A sifter's vibrating screen is a tray of stainless 304 with side walls of 2 mm, shaken 750 times a minute by a rod on the inside of each wall and guided by a hanger on the outside, both on one M8 bolt. That bolt overloads the bare wall, which this part must relieve. From the front edge and underside of the screen's floor, the bolt is 431 mm back and 25 up; a 20 mm square cross rib lies under the floor, centred 430 back, with its end flush with the wall's outer face. The rod pulls and pushes with 600 N, 10.5 mm inside that face. The slanting hanger holds against it with up to 480 N, 8.5 mm outside its seat. The hanger's 22 mm bush needs a flat seat outside. Wet sand is everywhere, and 20 a year are made.

The rod pulls beside the wall, not in it, and the hanger holds back on the other side, so together they twist the sheet 750 times a minute. I count the two as if they pulled in one line, which is the worst. A strip of bare wall about 48 mm wide then sees (600 + 480) x 9.5 = 10.3 Nm, and 3 x 10,300 / (48 x 2²) = 160 MPa of reversing shear. I don't want that next to welds.

A plate of 5 mm 304, welded on the outside, carries the twist down to the end of the rib. From the middle of the plate the levers are 13 and 11 mm, so it takes 600 x 13 + 480 x 11 = 13,100 Nmm, and 3 x 13,100 / (48 x 5²) = 33 MPa, a fifth of the bare wall's. 304 matches the screen for welding, and needs no coat that sand would wear off.

The plate is 40 mm wide at the bottom and 64 mm at the top, so the bush has a flat seat all round. It reaches 3 mm below the rib for a fillet weld. The upper corners are rounded to 14 mm. It is laser-cut flat, and the 8.2 mm hole is drilled through plate and wall together after welding.

CAD program (FreeCAD, mm):

```python
"""Rear doubler."""

import math
import FreeCAD as App
import Part
from FreeCAD import Vector

TUBE = 25
TRAILER_FRONT = 378
TRAILER_BACK = 1450
UPRIGHT_Y = (TRAILER_FRONT + TUBE / 2, (TRAILER_FRONT + TRAILER_BACK) / 2, TRAILER_BACK - TUBE / 2)
SCREEN_AT = (570, 40)
SCREEN_SLOPE = 9
SLOT_PITCH = (12, 70)
SLOT_COUNT = (69, 7)
FIRST_SLOT = 45
HANGER_TOPS = [(575, 172), (UPRIGHT_Y[1], 210)]
HANGER_LEAN = (78, -78)
HANGER_FEET = [(y + HANGER_LEAN[0], z + HANGER_LEAN[1]) for y, z in HANGER_TOPS]
SCREEN_RIB = (20, 1.5)
DOUBLER_T = 5


def outline(corners, x=0):
    """A face square to X at x, through corners (y, z, radius)."""
    points, ends, edges = [Vector(x, c[0], c[1]) for c in corners], [], []
    for k, (corner, p) in enumerate(zip(corners, points)):
        a = (points[k - 1] - p).normalize()
        b = (points[(k + 1) % len(points)] - p).normalize()
        half = a.getAngle(b) / 2
        back = corner[2] / math.tan(half)
        middle = p + (a + b).normalize() * (corner[2] / math.sin(half) - corner[2])
        ends.append((p + a * back, middle, p + b * back))
    for (start, middle, end), after in zip(ends, ends[1:] + ends[:1]):
        edges.append(Part.Arc(start, middle, end).toShape())
        edges.append(Part.LineSegment(end, after[0]).toShape())
    return Part.Face(Part.Wire(edges))


def hole(y, z, d, reach=12):
    """A hole's cutter along X, `reach` to each side of the YZ plane."""
    return Part.makeCylinder(d / 2, 2 * reach, Vector(-reach, y, z), Vector(1, 0, 0))


SCREEN = App.Placement(Vector(0, *SCREEN_AT), App.Rotation(Vector(1, 0, 0), SCREEN_SLOPE))     # the screen's own frame: y up its slope


def on_screen(y, z):
    p = SCREEN.inverse().multVec(Vector(0, y, z))
    return p.y, p.z


SCREEN_LANDS = [FIRST_SLOT + (k + 0.5) * SLOT_PITCH[1] for k in range(SLOT_COUNT[1])]    # between the rows of slots: a cleat stands on each
SCREEN_RIBS = SCREEN_LANDS[0], SCREEN_LANDS[2], SCREEN_LANDS[5]                          # the first and the last lie under the hangers' feet
foot = HANGER_FEET[1]
rib = SCREEN_RIBS[2]

(u, v), low = on_screen(*foot), -SCREEN_RIB[0] - 3
profile = outline([(rib - 20, low, 4), (rib + 20, low, 4), (u + 32, v + 20, 14), (u - 32, v + 20, 14)], -DOUBLER_T / 2)
plate = profile.extrude(Vector(DOUBLER_T, 0, 0))
plate = plate.cut(hole(u, v, 8.2))

result = plate
Part.show(result)
```
